The last motor of a painting robot slides into the wrist from behind, and a flat cap shuts the opening. Spray mist and solvent reach this spot first; inside, air stands at up to 1 kPa. A seal for the cap is wanted, 120 a year.

From the middle of the opening:

- wrist: rear face 86 square with corners of 16; opening 62 square with corners of 8.5
- cap: 85 square, 4 mm thick
- M3 screws at (±20, ±37) only, so two sides have none
- the motor passes the opening with 1 mm a side, so nothing may reach into it

The seal sits in solvent mist, which points to fluororubber. It is a flat frame, knife-cut from 1 mm sheet and pressed to about 0.8.

Two sides of the cap have no screws, so the rubber must seal there on the cap's stiffness alone. A soft, even band suits that better than a hard thin one, and I use the whole face: 85 square outside like the cap, 62 inside like the opening, which gives 11.5 mm all round. The inner corners follow the opening's 8.5, so no rubber hangs in the motor's way.

Four holes of 3.4 pass the M3 screws. They leave about 4 mm of rubber on either side, so the frame doesn't tear when it is lifted off with the cap.

The part in build123d (millimetres):

```python
"""Wrist gasket."""

from build123d import *

CLEAR = {3: 3.4, 4: 4.5, 5: 5.5, 6: 6.6, 8: 9, 10: 11, 12: 13.5}
GASKET_T = 1
BODY_W = 86
BODY_R = 16
POCKET_W = 62
POCKET_R = 8.5
WRIST_CAP_SCREWS = [(-20, 37), (20, 37), (20, -37), (-20, -37)]


def slab(w, h, r=0, plane=Plane.XY):
    with BuildSketch(plane) as sketch:
        RectangleRounded(w, h, r) if r else Rectangle(w, h)
    return sketch.sketch


def cut_holes(places, d):
    with Locations(*places):
        Circle(d / 2, mode=Mode.SUBTRACT)


outline = slab(BODY_W - 1, BODY_W - 1, BODY_R)
opening = slab(POCKET_W, POCKET_W, POCKET_R)
screws = WRIST_CAP_SCREWS
d = 3
t = GASKET_T

with BuildPart() as part:
    with BuildSketch():
        add(outline)
        add(opening, mode=Mode.SUBTRACT)
        cut_holes(screws, CLEAR[d])
    extrude(amount=t)

result = part.part
```
